Inside each steered wheel's drive, a hollow shaft spins at up to 1,500 rpm around the wheel's wires. We need a liner that keeps the wires off it and also turns the angle sensor's magnet with the wheel. 1,200 a year.

Datum: the top face of the wheel's leg, on the steering axis, heights upwards.

- The leg has a 20 mm blind seat from −1.5 to its floor at −8.5. The liner turns with the leg.
- A 6 mm duct leaves this seat sideways, centred at −5.5. The wires must pass into it.
- The shaft and its hub have a 19 mm bore from −1 to +67.5.
- The ring magnet has a 16 mm bore, is 5 high and starts at +73.5. It is magnetised across its diameter.
- Four wires of 1.8 mm twist by ±90° inside.

The space is closed and dry.

Since the magnet sits on this tube, it must be non-magnetic, and since it runs inside a spinning bore, it must be straight and round. I turn it from 6061-T6 and mill one slot.

The body is 17.5 mm across, which leaves 0.75 mm to the shaft all round. The 13 mm bore gives four wires room to twist loosely. The total length is 87 mm, from the seat's floor at −8.5 to the magnet's top at +78.5, so the wires never see the moving bore.

The foot is 20.03 mm across and 7 mm long, a press fit in the 20 mm seat, and stops on its floor. At the top the tube steps down to 15.94 mm. The magnet is bonded there and rests on the shoulder at +73.5, which sets its height.

A slot in one side of the foot, 6 mm wide and 6 high with a round top, lines up with the duct. Its edges are tumbled smooth for the wires.

The part in CadQuery (millimetres):

```python
"""Cable tube. Pressed to the floor of its seat in the leg, it lines the whole of the reducer's turning shaft.

Heights here are above the ground: the brief's datum, the leg's top face, is at z = 207 (OUTPUT_Z)."""

import cadquery as cq

OUTPUT_Z = 207
TUBE_D, TUBE_BORE, TUBE_SEAT, TUBE_PRESS = 17.5, 13, 20, 0.03
MAGNET_BORE = 16
MAGNET_H = 5
MAGNET_Z = 280.5
LEG_RELIEF_DEEP = 1.5
DUCT_D, DUCT_Z = 6, 201.5  # the cores' way from the tube to the wheel's socket, whose gasket closes it
TUBE_FOOT, TUBE_TOP = DUCT_Z - DUCT_D / 2, MAGNET_Z + MAGNET_H


def turned(profile):
    """Revolves a profile of radius and height about z."""
    return cq.Workplane("XZ").polyline(profile).close().revolve(360, (0, 0, 0), (0, 1, 0))


TUBE_PROFILE = [(MAGNET_BORE / 2 - 0.33, TUBE_TOP), (MAGNET_BORE / 2 - 0.03, TUBE_TOP - 0.3), (MAGNET_BORE / 2 - 0.03, MAGNET_Z), (TUBE_D / 2, MAGNET_Z), (TUBE_D / 2, OUTPUT_Z - LEG_RELIEF_DEEP),
                ((TUBE_SEAT + TUBE_PRESS) / 2, OUTPUT_Z - LEG_RELIEF_DEEP), ((TUBE_SEAT + TUBE_PRESS) / 2, TUBE_FOOT)]

tube = turned([*TUBE_PROFILE, (TUBE_BORE / 2, TUBE_FOOT), (TUBE_BORE / 2, TUBE_TOP)])

# the cores' way out, under the shaft's end
duct = cq.Workplane("XZ").center(0, TUBE_FOOT).slot2D(2 * DUCT_D, DUCT_D, 90).extrude(TUBE_D)

result = tube.cut(duct)
```
